Twelve steel plates split the arc in each pole of a breaker. A pair of these parts, one on each side, holds the plates apart as a stack that can be handled before it goes into the case.

- Plates: 0.8 mm thick at 1.6 mm pitch, each with a tab 5.0 mm wide that stands out 0.8 mm on each side.
- The tabs must grip without further fixing.
- Case pocket: 9.2 × 20.2 mm and 0.8 mm deep; the plates' side edges stand 0.9 mm from its floor. The first and last plates lie 1.3 mm from the pocket's ends, to their centres.
- The part faces the arc for milliseconds. It must insulate, and must not melt or leave a conducting track between plates.
- Two per pole, three poles, 20,000 breakers: 120,000 a year.

A thermoplastic wall would melt beside the arc. Vulcanised fibre chars slowly, gives off gas that helps cool the arc, and comes as sheet, so the part is a flat die-cut piece.

The sheet is 0.8 mm thick, so the tabs end flush with its outer face and the stack keeps 0.1 mm of play to the pocket's floor. The outline is 9 × 20 mm, 0.1 mm free all round.

Twelve slots, 4.96 × 0.8 mm, follow the plates' pitch. They are 0.04 mm shorter than the tabs, and this light press holds the stack together until the case takes over.

The webs between slots are 0.8 mm, equal to the thickness, which is about as narrow as fibre can be cut without tearing. For that reason slots and outline are cut in one stroke. About 2 mm of material remains beyond each slot's ends to keep the strip of webs stiff.

The part in CadQuery (millimetres):

```python
"""Arc cheek. y runs along the stack; the case pocket's ends lie at y = 2.8 and y = 23."""

import cadquery as cq

PLATE_THICK = 0.8
CHEEK_THICK = 0.8
CHEEK_Z = (2.9, 22.9)
PLATES = [4.1 + 1.6 * i for i in range(12)]  # 13 gaps of 25 to 30 V outdo the 325 V mains peak

cheek = (
    cq.Workplane("XY")
    .center(0, sum(CHEEK_Z) / 2)
    .rect(9, CHEEK_Z[1] - CHEEK_Z[0])
    .extrude(CHEEK_THICK)
)
slots = (
    cq.Workplane("XY")
    .pushPoints([(0, z) for z in PLATES])
    .rect(2 * 2.48, PLATE_THICK)
    .extrude(CHEEK_THICK)
)

result = cheek.cut(slots)
```
